- Rotating top of a quadcopter motor, joining the magnet ring, shaft and propeller. It turns at 30,000 rpm.
- Datum: motor mounting face z 0, mm.
- Shaft: 5.015 across from z 13.8 to 17, with a 6.5 collar below. It is held here for good, and a nut draws the propeller down.
- Propeller hub rests at z 17 and must not slip at 0.18 N·m.
- Steel ring: bore 26.1, outside 28.4, top at z 13.
- Fourteen magnets inside that ring, 18 degrees each, tops at z 12.1. They need even spacing during bonding.
- Fixed coils below reach z 13.3, out to radius 10.6, and need cooling air. Their steel core, also fixed, is 23 across with its top at z 11.9.
- Often wet.
- Quantity: 8,000 a year.

The shaft is pressed in 0.015 mm tight, which keeps the hub in constant tension. Wet 7075-T6 can crack in that state, so the cap is 6061-T6. It is turned from bar, then milled.

Six spokes, 2.2 mm wide, join the hub to the rim and leave the coils open to the air. Their undersides are at z 13.8, 0.5 mm above the coils. The tops slope down to the rim, and their edges are bevelled.

A 26.07 mm spigot enters the steel ring with 0.03 mm of play for glue. Its lower end is a comb of 14 fingers, 1.5 mm wide. Each magnet drops between two of them with about 0.15 mm of play, so the spacing needs no separate jig.

The propeller's seat is 11 mm across. Crossed grooves, 0.2 mm deep at 1.2 mm pitch, bite into its hub.

The model, in build123d:

```python
"""Bell cap."""

import math
from build123d import *

BELL_D = 28.4
RIM_Z = 13
RIM_TOP = 14
RING_BORE = 26.1  # the 1.15 wall carries the magnets' flux under 1.7 T
SEAT_D = 11
SEAT_Z = 17
SPOKES, SPOKE_W, SPOKE_END, SPOKE_BEVEL, WINDOW_R = 6, 2.2, (13.4, 15.3), 0.45, 1.05
KNURL_PITCH, KNURL_DEPTH = 1.2, 0.2
SPIGOT_Z, SPIGOT_BORE, HUB_Z = 12.1, 24.5, 13.8
FINGER_W, FINGER_Z = 1.5, 10.6  # the spigot ends in a comb that sets each magnet within 0.08
SPIGOT_PLAY = 0.03
PROP_D = 5
STATOR_D = 23
MAGNETS = 14


def polar(radius, degrees):
    return radius * math.cos(math.radians(degrees)), radius * math.sin(math.radians(degrees))


def outline(corners):
    """A face through corners (x, y, radius), each rounded by its radius."""
    with BuildSketch(mode=Mode.PRIVATE) as sketch:
        with BuildLine():
            bends = []
            for before, (x, y, radius), after in zip(corners[-1:] + corners, corners, corners[1:] + corners):
                corner = Vector(x, y)
                a, b = ((Vector(p[:2]) - corner).normalized() for p in (before, after))
                half = math.radians(a.get_angle(b)) / 2
                leg = radius / math.tan(half)
                bends.append((corner + a * leg, corner + b * leg))
                if radius:
                    ThreePointArc(corner + a * leg, corner + (a + b).normalized() * (radius / math.sin(half) - radius), corner + b * leg)
            for (_, start), (end, _) in zip(bends, bends[1:] + bends):
                Line(start, end)
        make_face()
    face = sketch.face()
    return face if face.normal_at().Z > 0 else -face


def section(points):
    """Half the section (radius, height) of a round piece."""
    return Plane.XZ * outline([(r, z, 0) for r, z in points])


def cap_height(radius):
    """The cone that the spokes' backs lie on."""
    return SEAT_Z - (radius - SEAT_D / 2) * (SEAT_Z - SPOKE_END[1]) / (SPOKE_END[0] - SEAT_D / 2)


def cap_gap(radius):
    """The gap between two spokes, out to that radius; it is centred on +x."""
    with BuildSketch(mode=Mode.PRIVATE) as gap:
        apex = SPOKE_W / 2 / math.sin(math.pi / SPOKES)
        Polygon((apex, 0), *[Vector(apex, 0) + Vector(polar(2 * radius, side * 180 / SPOKES)) for side in (-1, 1)], align=None)
        Circle(radius, mode=Mode.INTERSECT)
        Circle(SEAT_D / 2, mode=Mode.SUBTRACT)
        fillet([v for v in gap.vertices() if abs(v.Y) > 0.1], WINDOW_R)
    return gap.face()


def bevel_path(side):
    """Ends of the line on which a spoke's bevel meets its flank; the spoke lies on +x."""
    return [Vector(x, side * SPOKE_W / 2, cap_height(math.hypot(x, SPOKE_W / 2)) - SPOKE_BEVEL) for x in (SEAT_D / 2 + 1, BELL_D / 2 + 1)]


def knurl_lines():
    return [(k + 0.5) * KNURL_PITCH for k in range(-4, 4)]


rim, spigot, hub = BELL_D / 2, (RING_BORE - SPIGOT_PLAY) / 2, PROP_D / 2
with BuildPart() as cap:
    revolve(section([(hub, HUB_Z), (SPIGOT_BORE / 2, HUB_Z), (SPIGOT_BORE / 2, FINGER_Z), (spigot - 0.2, FINGER_Z), (spigot, FINGER_Z + 0.2), (spigot, RIM_Z), (rim, RIM_Z), (rim, RIM_TOP), SPOKE_END, (SEAT_D / 2, SEAT_Z), (hub, SEAT_Z)]), Axis.Z)
    # A seat for each magnet, between two fingers
    with BuildSketch(Plane.XY.offset(FINGER_Z)):
        Circle(rim)
        with PolarLocations(RING_BORE / 2, MAGNETS):
            Rectangle(RING_BORE - STATOR_D, FINGER_W, mode=Mode.SUBTRACT)
    extrude(amount=SPIGOT_Z - FINGER_Z, mode=Mode.SUBTRACT)
    for height, radius in ((SPIGOT_Z, SPIGOT_BORE / 2), (RIM_TOP, rim + 3)):
        gap = cap_gap(radius)
        with BuildSketch(Plane.XY.offset(height)):
            with PolarLocations(0, SPOKES, 180 / SPOKES):
                add(gap)
        extrude(amount=SEAT_Z, mode=Mode.SUBTRACT)
    for side in (1, -1):
        start, end = bevel_path(side)
        vee = Face(Wire.make_polygon([start, start + Vector(0, -0.8, 0.8), start + Vector(0, 0.8, 0.8)]))
        with PolarLocations(0, SPOKES):
            add(Solid.extrude(vee, end - start), mode=Mode.SUBTRACT)
    # Crossed grooves grip the propeller's hub
    for plane in (Plane.XZ, Plane.YZ):
        with BuildSketch(plane):
            with Locations([(at, SEAT_Z - KNURL_DEPTH) for at in knurl_lines()]):
                Polygon((0, 0), (0.4, 0.4), (-0.4, 0.4), align=None)
        extrude(amount=SEAT_D, both=True, mode=Mode.SUBTRACT)

result = cap.part
```
